- Needed: a cover for the open end of a pivot on a palletizing robot's wrist.
- The pivot sits in a cast aluminium prong with a 65 mm bore. The flat face round the bore is 82 mm across.
- Inside, measured down from that face: the shaft's end lies at 6 mm and its lock nut, 52 mm across, at 8 mm. Cover and pivot don't move against each other.
- It must keep out bag dust and hose water, and stay put while the wrist is shaken by hard stops.
- It comes off only if the bearings are reset.
- No load but its own weight.
- 1,000 a year.

Nothing pulls on this cover, so it can hold itself: a spigot 8 mm long is pressed into the 65 mm bore with 0.09 mm of interference. That needs no screws or threads in the prong, and the tight ring keeps dust and water out.

The nut's face lies just where the spigot ends, and the shaft comes 2 mm further. A pocket 55 mm wide clears the 52 mm nut. Its roof lies 2 mm below the prong's face, 4 mm off the shaft's end. The spigot's wall is then 5 mm, stiff enough for the press fit.

An 80 mm rim, 5 mm high, stops the cap at the right depth and stays 1 mm inside the edge of the prong's face. Its outer edge is bevelled.

The cap has to come off unspoilt when the bearings are reset, and a rim that lies flat on the prong out to its edge leaves no gap for a lever. So a groove 2 mm high and 4 mm deep runs all round the rim's lower edge, turned along with the spigot; the 3.5 mm of flat left inside it still stops the cap. Two levers, opposite each other, are pushed in to the groove's bottom, where the rim above them is 3 mm thick.

Aluminium is light at the arm's tip and expands with the aluminium prong, so the fit holds warm or cold. At 1,000 a year it's turned from a sawn disc, with no mould to pay for.

The part in FreeCAD (millimetres):

```python
"""Wrist cap."""

import FreeCAD as App
import Part
from FreeCAD import Vector

LEAD = 0.8  # lead-in chamfer
FORCED = 0.09  # press fits that hold alone, on the shaft
WRIST_FLANGE = (80, 8)
WRIST_CAP_D = 65
LEVER_GROOVE = (2, 4)  # height and depth, under the rim


def cap_profile(bore, depth, outside, pocket, top):
    """A cap that is pressed into a bore; its pocket (diameter, Z of its roof) takes the lock nut. Levers draw it by the groove under its rim."""
    r, inner = (bore + FORCED) / 2, pocket[0] / 2
    gap, reach = LEVER_GROOVE
    return [(0, pocket[1]), (inner, pocket[1]), (inner, -depth), (r - LEAD, -depth), (r, LEAD - depth), (r, 0),
            (outside / 2 - reach, 0), (outside / 2 - reach, gap), (outside / 2, gap), (outside / 2, top - 1.5),
            (outside / 2 - 3, top), (0, top)]


WRIST_CAP_PROFILE = cap_profile(WRIST_CAP_D, 8, WRIST_FLANGE[0], (55, -2), 5)

points = [Vector(r, 0, z) for r, z in WRIST_CAP_PROFILE]
face = Part.Face(Part.makePolygon(points + points[:1]))

result = face.revolve(Vector(0, 0, 0), Vector(0, 0, 1), 360)
Part.show(result)
```
